The cleaner is too heavy under water, and we want at least 2.6 N of lift above its brush. There is a bay for it inside the body.

Lengths run rearward from the front axle, heights up from the bay's floor there; behind the axle the floor curves down on a 64 mm radius. The bay is free from -12 to 73 mm and 103 mm to either side of the middle. Above, screw bosses under the dirt canister come down to 21.3 mm near the rear edge. Two pegs stand on the floor at 4 mm, 70 mm left and right. They are 4.6 mm thick at the foot, taper to 4.1 mm, and are 23 mm high.

The bay floods. The part must keep its lift at 4 m depth, in chlorinated water, for years, and must not float off its place. 40,000 a year.

Lift is volume, so I lay a plain slab across the bay: 78 mm long, 200 mm wide and 20 mm high. That is about 310 cm³, and with light foam it gives close to 3 N.

The height stops 1.3 mm short of the canister's bosses, and the outline leaves a few millimetres all round for water to drain. The upright corners are rounded to 6 mm.

Closed-cell beads, fused in a shut mould, keep water out without a skin or a bag. A hollow moulded float would need a weld, and one leak would lose all its lift. How much the foam gives way over years at 4 m is to be tested.

Two 4 mm holes go right through and take the pegs. The pegs are about half a millimetre thicker at the foot, so the foam grips them. No screw or glue is needed, and the canister above keeps the slab from rising far.

The model, in CadQuery:

```python
"""Front float. Foam slab on two pegs over the brush, under the canister's step"""

import cadquery as cq

FRONT_FLOAT = (-10, 68, 100, 20)  # front, rear, half width, height
FLOAT_PEGS = [(4, y) for y in (-70, 70)]

front, rear, half, high = FRONT_FLOAT
outline = cq.Sketch().rect(rear - front, 2 * half).vertices().fillet(6)
slab = (
    cq.Workplane("XY", origin=((front + rear) / 2, 0, 0))
    .placeSketch(outline)
    .extrude(high, taper=1)
)
posts = cq.Workplane("XY").pushPoints(FLOAT_PEGS).circle(4 / 2).extrude(high, taper=0.6)

result = slab.cut(posts)
```
